Under the floor of a surface robot's hull hangs a shallow round chamber that adds lift and lets the batteries sit low. Please design its wall. The datum is the floor's underside, on the hull's axis.

- Above: a polypropylene floor ring with a rebate of 232.4 mm radius, 3 deep, inside which its bore is 222 radius. A 5 mm dowel stands in the rebate at 135 degrees, on radius 229, and projects 2.5. Permanent, watertight joint.
- Below: an aluminium plate 3 thick, 229 radius, its dry face 37 below the datum. It comes off for service: 24 M5 screws on radius 220, the first at 7.5 degrees, and a 405 x 5 O-ring. A dowel at 135 degrees on the same radius sets its angle.
- Batteries and electronics stand on that plate and reach out to radius 190. They must pass through.

A leak test at 30 mbar pushes the plate off; 1 m of water pushes it on. We build ten a year.

To weld to the floor it has to be polypropylene. I rout it in one piece from 40 mm plate, 37 for the depth and 3 for the rebate, so it has no seam of its own.

The wall is 6 mm thick at 232 radius. At the bottom a flange runs in to a bore of 195 radius, 5 mm clear of the equipment. The flange is 15 thick over the screws, which leaves 3 mm above the 12 mm deep insert holes. Over the seal 10 is enough, with 6.1 left above the 3.9 mm groove. That groove squeezes the cord by 22%, and the screws stay outside it.

At 30 mbar the plate is pushed off with 0.003 x π x 205² = 396 N, or 17 N a screw. Squeezing the O-ring, of 50 Shore A, takes more: about 1.6 N/mm round its 1288 mm, which is 2.1 kN or 86 N a screw. Melted-in inserts hold the sum, about 100 N, easily. A notch in the top edge fits over the floor's dowel, and a 4.8 mm hole takes the plate's.

CAD program (build123d, mm):

```python
"""Well. z = 0 is its seal face, which looks down."""

import math
from build123d import *

BOW, PORT, STERN, STARBOARD = DIAGONALS = (315, 45, 135, 225)
HULL_R = 270
WALL_T = 6
WALL_LEAD_IN = 1
DOWEL_IN = 3.5
DOWEL_SEAT = 4.8
DOWEL_CLEAR = 5.4
DOWEL_NOTCH_H = 2.8
KEY_ANGLE = STERN  # where a dowel meets each edge of the wall
HATCH_R = 195
SEAL_R, SEAL_CORD, GROOVE_W, GROOVE_DEPTH = 205, 5, 6.6, 3.9
GROOVE_IN = SEAL_R - SEAL_CORD / 2  # the ring hugs the inner wall, toward which the water presses it
WELL_R = 232
WELL_H = 40
WELL_LIP_T, WELL_STEP_R, WELL_FLANGE_T = 10, 212, 15  # over the seal, and over the inserts
COLD_SCREW_COUNT = 24
LID_SCREW_R = 220
INSERT_M5 = (5, 9)
LID_INSERT_DEPTH = 12
UP = (Align.CENTER, Align.CENTER, Align.MIN)


def polar(r, angle):
    return (r * math.cos(math.radians(angle)), r * math.sin(math.radians(angle)))


COLD_ANGLES = [360 * (k + 0.5) / COLD_SCREW_COUNT for k in range(COLD_SCREW_COUNT)]
COLD_SCREWS = [polar(LID_SCREW_R, a) for a in COLD_ANGLES]  # outside the O-ring
KEY, WELL_KEY, COLD_KEY = (polar(r, KEY_ANGLE) for r in (HULL_R - WALL_T / 2, WELL_R - WALL_T / 2, LID_SCREW_R))


def dowel_notch():
    """In an edge of the wall, which runs along y; it opens toward -x."""
    half, mouth = DOWEL_CLEAR / 2, DOWEL_CLEAR / 2 + WALL_LEAD_IN
    with BuildSketch() as notch:
        Polygon((-1, -mouth), (0, -mouth), (WALL_LEAD_IN, -half), (DOWEL_NOTCH_H, -half), (DOWEL_NOTCH_H, half), (WALL_LEAD_IN, half), (0, mouth), (-1, mouth), align=None)
    return notch.sketch


with BuildPart() as well:
    Cylinder(WELL_R, WELL_H, align=UP)
    Hole(HATCH_R)
    for radius, floor in ((WELL_R - WALL_T, WELL_FLANGE_T), (WELL_STEP_R, WELL_LIP_T)):
        with Locations((0, 0, floor)):
            Cylinder(radius, WELL_H, align=UP, mode=Mode.SUBTRACT)
    with BuildSketch():
        Circle(GROOVE_IN + GROOVE_W)
        Circle(GROOVE_IN, mode=Mode.SUBTRACT)
    extrude(amount=GROOVE_DEPTH, mode=Mode.SUBTRACT)
    with Locations(*COLD_SCREWS):
        Cylinder((INSERT_M5[0] + 1) / 2, LID_INSERT_DEPTH, align=UP, mode=Mode.SUBTRACT)
    with Locations(COLD_KEY):
        Cylinder(DOWEL_SEAT / 2, DOWEL_IN, align=UP, mode=Mode.SUBTRACT)
    with BuildSketch(Plane((*WELL_KEY, WELL_H), (0, 0, -1), (*polar(1, KEY_ANGLE), 0))):
        add(dowel_notch())
    extrude(amount=WALL_T, both=True, mode=Mode.SUBTRACT)

result = well.part
```
